- Front half of the housing for a small camera that is aimed by hand.
- Datum: the housing's rear face, on the line of sight; distances run forward in mm.
- Rear half: a cup 42 across with a 2 wall; its rim is at 17.5.
- Camera board: 26 square, resting on the rear half, with its front face at 10.2. Two opposite corner holes, at (9.5, 9.5) and (−9.5, −9.5), take 2.2 screws from behind, which reach to 16.5.
- Lens barrel: 14 across from 25 to its end at 37, 12 across behind that.
- Clear guard tube round the lens: 22 outside, 19 inside, from 22 forward; it is glued in.
- Load: about 10 N from the fingers.
- Used indoors; 2,000 a year.

Two screws do two jobs here. They come from behind, pass the camera board and bite into two long bosses of this piece. That closes the housing and clamps the board between the halves. The bosses end at 10.2 mm, on the board's face. Their tapered pilots, under 1.9 mm, give the screws about 4.5 mm of full thread.

ABS suits thread-forming screws and glues well to the clear tube. The tube sits in a ring 22.3 mm across and 2.5 mm deep, against a shoulder that leaves 14.6 mm for the lens. That is 0.3 mm all round while the barrel's wide front passes through, and 1.3 mm round the 12 mm part that stays there.

A lip reaches 2.5 mm into the rear half with 0.2 mm of play. It lines up the two outsides and shuts out light at the seam. Everything draws along the line of sight, so a plain two-part mould makes it.

The part in OpenSCAD (millimetres):

```openscad
// Head front.

$fn = 180;

DRAFT = 1.5;
LEAN = tan(DRAFT);
GAP = 0.3;
LEAD_IN = 0.4;
SKIN = 2;
HEAD_R = 21;
HEAD_SEAM = 17.5;
HEAD_L = 21;
NOSE_RING_R = 15;
NOSE_RING_L = 24.5;
SLEEVE_D = 22;
SLEEVE_FROM = 22;
MODULE_Z = 9;
MODULE_T = 1.2;
MODULE_HOLE = 9.5;
LENS_D = 14;
eps = 0.01;

function unit(v) = v / norm(v);

// The arc of radius r that rounds the convex corner at here, counter-clockwise.
function rounded(before, here, after, r, steps = 24) =
    let (
        a = unit(before - here),
        b = unit(after - here),
        half = acos(a * b) / 2,
        centre = here + unit(a + b) * r / sin(half),
        start = atan2(a[0], -a[1]),
        sweep = 180 - 2 * half
    )
    [for (i = [0 : steps])
        let (t = start + sweep * i / steps)
        centre + r * [cos(t), sin(t)]];

// A drafted round post, d across at its free end z1, which is below its root z0.
module post(x, y, z0, z1, d, lean = LEAN / 2) {
    root = d / 2 + lean * (z0 - z1);
    translate([x, y, z1])
        cylinder(h = z0 - z1, r1 = d / 2, r2 = root);
}

MODULE_SCREWS = [[MODULE_HOLE, MODULE_HOLE], [-MODULE_HOLE, -MODULE_HOLE]];

lip = HEAD_R - SKIN - 0.2;
under = HEAD_L - SKIN;
bore = LENS_D / 2 + GAP;
seat = SLEEVE_D / 2 + 0.15;

module shell() {
    rim = [HEAD_R, HEAD_SEAM];
    shoulder = [HEAD_R - 0.2, HEAD_L];
    ring_foot = [NOSE_RING_R, HEAD_L];
    ring_top = [NOSE_RING_R - 1, NOSE_RING_L];
    ring_inside = [seat + GAP, NOSE_RING_L];

    rotate_extrude()
        polygon(concat(
            [
                [bore, SLEEVE_FROM - SKIN],
                [NOSE_RING_R - 2.5, SLEEVE_FROM - SKIN],
                [NOSE_RING_R - 1.5, under],
                [lip - 1.4, under],
                [lip - 1.3, HEAD_SEAM - 2.5],
                [lip - LEAD_IN, HEAD_SEAM - 2.5],
                [lip, HEAD_SEAM - 2],
                [lip, HEAD_SEAM],
                rim
            ],
            rounded(rim, shoulder, ring_foot, 2),
            [ring_foot],
            rounded(ring_foot, ring_top, ring_inside, 1.2),
            [
                ring_inside,
                [seat, NOSE_RING_L - GAP],
                [seat, SLEEVE_FROM],
                [bore, SLEEVE_FROM]
            ]
        ));
}

difference() {
    union() {
        shell();
        for (p = MODULE_SCREWS)  // bosses
            post(p[0], p[1], HEAD_L - 0.5, MODULE_Z + MODULE_T, 4.6);
    }
    for (p = MODULE_SCREWS)
        translate([p[0], p[1], MODULE_Z + MODULE_T - eps])
            cylinder(h = 8.5 + eps, r1 = 0.92, r2 = 0.83);
}
```
